This part holds the driven end of a ball screw on a motorised stage. A robot has four stages, two of them mirror images of the others. We need 200 a year, all alike if you can.

Datum is the screw's axis. Its 12 mm journal runs in two 12 x 28 x 8 mm ball bearings, clamped over 20 mm between the screw's shoulder and a nut. The flat mounting face lies 32 mm from the axis and has two M6 threads, 21 and 111 mm along it. On that same side of the screw stands a servo motor, 76.5 mm from the axis: 50 mm pilot, four M4 on a 70 mm circle. It must shift 2 mm inward and 1 mm outward to fit and tension its belt. Two stages also carry a brake on three M3 screws, on a 48 mm circle, the first 60° from the line to the motor. Thrust is 680 N, 1.4 kN at peak, in both directions.

One bracket serves both hands if it works either way up, so I make its two faces alike. It is milled from a 6061-T6 block, 148 x 64 x 20 mm.

A bearing seat 8 mm deep in each face leaves a 4 mm web with a 24 mm hole. The outer rings bear on that web, so thrust in either direction goes straight into the plate. The brake's M3 threads are cut in both faces, so that either can carry it.

The two M6 bolts run through the 64 mm height from the far edge. Their heads are sunk 26 mm, which keeps the bolts short. An 11 mm counterbore leaves 4.5 mm of the plate on each side. The motor's pilot and screws sit in slots 50 and 5 mm wide, with the 3 mm of travel asked for. The price is a thin spot: only 0.75 mm remains between one motor slot and the outer bolt's counterbore.

The model, in CadQuery:

```python
"""Screw bracket."""

import math
import cadquery as cq

PLATE_T = 20
SCREW_HIGH = 32
SCREW_BELT = 76.5
BELT_TAKE_UP = (-2, 1)
THREAD = {3: (0.5, 3.4, 5.5, 6.5, 2.5), 6: (1, 6.6, 10, 11, 5)}
TIGHT = 0.005


def tan(degrees):
    return math.tan(math.radians(degrees))


BRACKET_BOLTS = (21, 111)


def tap(size, depth):
    """A blind tapped hole, entered from above at the origin."""
    core, floor = (size - THREAD[size][0]) / 2, depth + 2 * THREAD[size][0]
    return (
        cq.Workplane("XZ")
        .polyline([(0, 0), (size / 2, 0), (size / 2, -depth), (core, -depth), (core, -floor), (0, -floor - core * tan(20))])
        .close()
        .revolve(360, (0, 0), (0, 1))
    )


def slots(points, d, depth):
    """Slots in which a motor slides to tension its belt."""
    return points.slot2D(BELT_TAKE_UP[1] - BELT_TAKE_UP[0] + d, d).extrude(-depth)


def bearing_bore(d, seat_d, seat_depth, tight=0.0):
    """A through bore with a bored seat and its lead-in at each end."""
    r = seat_d / 2 - tight
    return (
        cq.Workplane("XZ")
        .polyline([
            (0, 0), (r + 0.4, 0), (r, -0.4), (r, -seat_depth), (d / 2, -seat_depth),
            (d / 2, seat_depth - PLATE_T), (r, seat_depth - PLATE_T), (r, 0.4 - PLATE_T), (r + 0.4, -PLATE_T), (0, -PLATE_T),
        ])
        .close()
        .revolve(360, (0, 0), (0, 1))
    )


def make_screw_bracket():
    """Fixed bearings of a ball screw, its motor and, on a lift, its brake; all four stages share it, either way up."""
    bracket = (
        cq.Workplane("XY", origin=(-29, -SCREW_HIGH, -PLATE_T))
        .box(29 + 119, 2 * SCREW_HIGH, PLATE_T, centered=False)
        .edges("|Z")
        .fillet(3)
        .cut(bearing_bore(24, 28, 8, TIGHT))
    )

    brake_tap = tap(3, 7)
    for tool in (brake_tap, brake_tap.mirror("XY", (0, 0, -PLATE_T / 2))):
        solid = tool.val()
        bracket = bracket.cut(cq.Workplane("XY").polarArray(24, 60, 360, 3).eachpoint(lambda loc: solid.moved(loc)))

    motor = cq.Workplane("XY", origin=(SCREW_BELT + sum(BELT_TAKE_UP) / 2, 0, 0))
    bracket = bracket.cut(slots(motor, 50, PLATE_T))
    bracket = bracket.cut(slots(motor.polarArray(35, 45, 360, 4, rotate=False), 5, PLATE_T))

    return (
        bracket.copyWorkplane(cq.Workplane("XZ", origin=(0, -SCREW_HIGH, -PLATE_T / 2)))
        .pushPoints([(x, 0) for x in BRACKET_BOLTS])
        .cboreHole(THREAD[6][1], THREAD[6][3], 26, 2 * SCREW_HIGH)
    )


result = make_screw_bracket()
```
